- Sits on a pump shaft and stops the leakage that rises through a throat in the chamber roof from climbing toward the motor.
- Datum: the throat's top face. The throat is 21 mm outside, with a 15 mm bore, and stands 7 mm above the roof.
- Shaft: 14 mm, up to 3,600 rpm. The ring goes on over the shaft's lower end, where a cone grows from 12.4 to 14 mm.
- Legs to either side: nearest faces 20.5 and 21 mm from the axis. The liquid must leave between them.
- Leakage: about 3 L/min, and twice that against a shut valve.
- Always wet with emulsion or thin oil at up to 50 °C.
- 6,000 a year.

A flat disc would throw the leakage outward but let spray rise. This ring is a bell that reaches 4.5 mm down over the throat, so the liquid is turned down before it is flung out.

The bell's inside is 30 to 32 mm across, with its ceiling 2 mm above the throat. Outside it is 38.4 mm at the rim, 1.3 mm from the nearer leg.

It holds by stretch alone: the 13 mm bore grows by 8% on the 14 mm shaft. At 3,600 rpm the rim moves at 7.2 m/s, and 1,850 kg/m³ x 7.2² is about 0.1 MPa. At a modulus near 5 MPa that loosens it by only 2%. FKM swells little in oil, which keeps the grip.

The upper end of the bore opens to 14.6 mm, to start it on the shaft. The ring is compression moulded and parted at the rim, with no undercut.

The model, in FreeCAD:

```python
"""Lower splash ring. A bell over the throat: it turns the leakage down and flings it out between the legs.

Heights are above the pump's feet; the throat's top face lies at 48.5.
"""

import math

import FreeCAD as App
import Part
from FreeCAD import Vector

THROAT_Z = 48.5
SPLASH_BORE, SPLASH_LEAD, SPLASH_Z, SPLASH_R = 13, 0.8, 44, 19
SPLASH_STEPS = ((SPLASH_R, 52), (14, 54.5), (13.7, 60), (12, 61.5), (9.5, 61.5), (9, 64))


def rounded(before, corner, after, radius):
    """The arc that rounds a corner of a section, from the side of before to the side of after."""
    a = (before - corner).normalize()
    b = (after - corner).normalize()
    half = a.getAngle(b) / 2
    inward = (a + b).normalize()
    setback = radius / math.tan(half)
    middle = corner + inward * (radius / math.sin(half) - radius)
    return Part.Arc(corner + a * setback, middle, corner + b * setback).toShape()


bore, roof, top = SPLASH_BORE / 2, THROAT_Z + 2, SPLASH_STEPS[-1][1]
points = [Vector(r, 0, z) for r, z in (
    (bore, roof), (SPLASH_R - 4, roof), (SPLASH_R - 3, SPLASH_Z),
    (SPLASH_R + 0.2, SPLASH_Z), *SPLASH_STEPS, (bore + SPLASH_LEAD, top), (bore, top - SPLASH_LEAD))]

arc = rounded(points[0], points[1], points[2], 2)
start, end = arc.valueAt(arc.FirstParameter), arc.valueAt(arc.LastParameter)
outline = Part.makePolygon([end] + points[2:] + [points[0], start])
section = Part.Face(Part.Wire([arc] + outline.Edges))
ring = section.revolve(Vector(0, 0, 0), Vector(0, 0, 1), 360)

result = ring
Part.show(result)
```
